We need a mount for a small brake-release board inside a steel pedestal. The board is 110 × 90 mm and stands upright behind a service opening. It sits on four M3 standoffs, 20 mm long with a 6 mm male thread, spaced 100 mm across and 80 mm up.

Two 100 mm square posts flank the place, with 288 mm clear between them. The board's centre lies 90 mm behind the front post's rear face and 241 mm above the floor. The standoffs must start in the plane of the posts' inboard faces and point outward to the opening. Below, the frame's foot ends 45 mm above the floor; above, a rail begins at 798 mm. Cross rails, 80 mm square, also end on the posts' inboard faces: on both posts from 65 to 145 mm above the floor, and on the rear post from 460 to 540 mm.

A fitter presses the board's buttons with up to 50 N. The pedestal is dry inside. 150 a year.

A flat plate across the posts' inboard faces puts the standoffs exactly where they must start, with no bends or brackets. I laser-cut it from 4 mm S235 and weld it to the posts with the frame.

It is 368 mm long: the 288 mm gap plus a 40 mm lap on each post for the welds. Its 150 mm height leaves 30 mm above and below the board, and its lower edge, 166 mm above the floor, clears the lower cross rails by 21 mm.

The standoffs screw straight into four tapped M3 holes, placed 54 mm forward of the plate's middle to meet the opening. Four millimetres gives eight turns of thread, so no nuts are needed behind. The fitter's push draws the plate off the posts, so the welds carry it. Even if they held only the plate's ends and let them turn, 50 N at mid-span would bend it by 50 × 368³/(48 × 210,000 × 800) = 0.31 mm.

The model, in CadQuery:

```python
"""Board shelf, drawn lying flat: x runs from the front post to the rear one, y up, z outward to the opening.

The origin is the middle of the plate's inner face, 241 above the floor and 144 behind the front post's rear face.
"""

import cadquery as cq

PEDESTAL_D = 610
SKIN_T = 2
FRAME_FRONT = SKIN_T - PEDESTAL_D / 2
POST = 100
POST_Y = (FRAME_FRONT + POST / 2, 135)
SIDE_RAIL_L = POST_Y[1] - POST_Y[0] - POST
COVER_Y = -113
BOARD_PITCH = (100, 80)
SHELF_L, SHELF_H, SHELF_T = SIDE_RAIL_L + 80, 150, 4

SHELF_Y = sum(POST_Y) / 2

result = (
    cq.Workplane("XY")
    .box(SHELF_L, SHELF_H, SHELF_T, centered=(True, True, False))
    .edges("|Z")
    .fillet(5)
    # Threads are drawn at the major diameter.
    .faces(">Z")
    .workplane(origin=(COVER_Y - SHELF_Y, 0, SHELF_T))
    .rarray(*BOARD_PITCH, 2, 2)
    .hole(3)
)
```
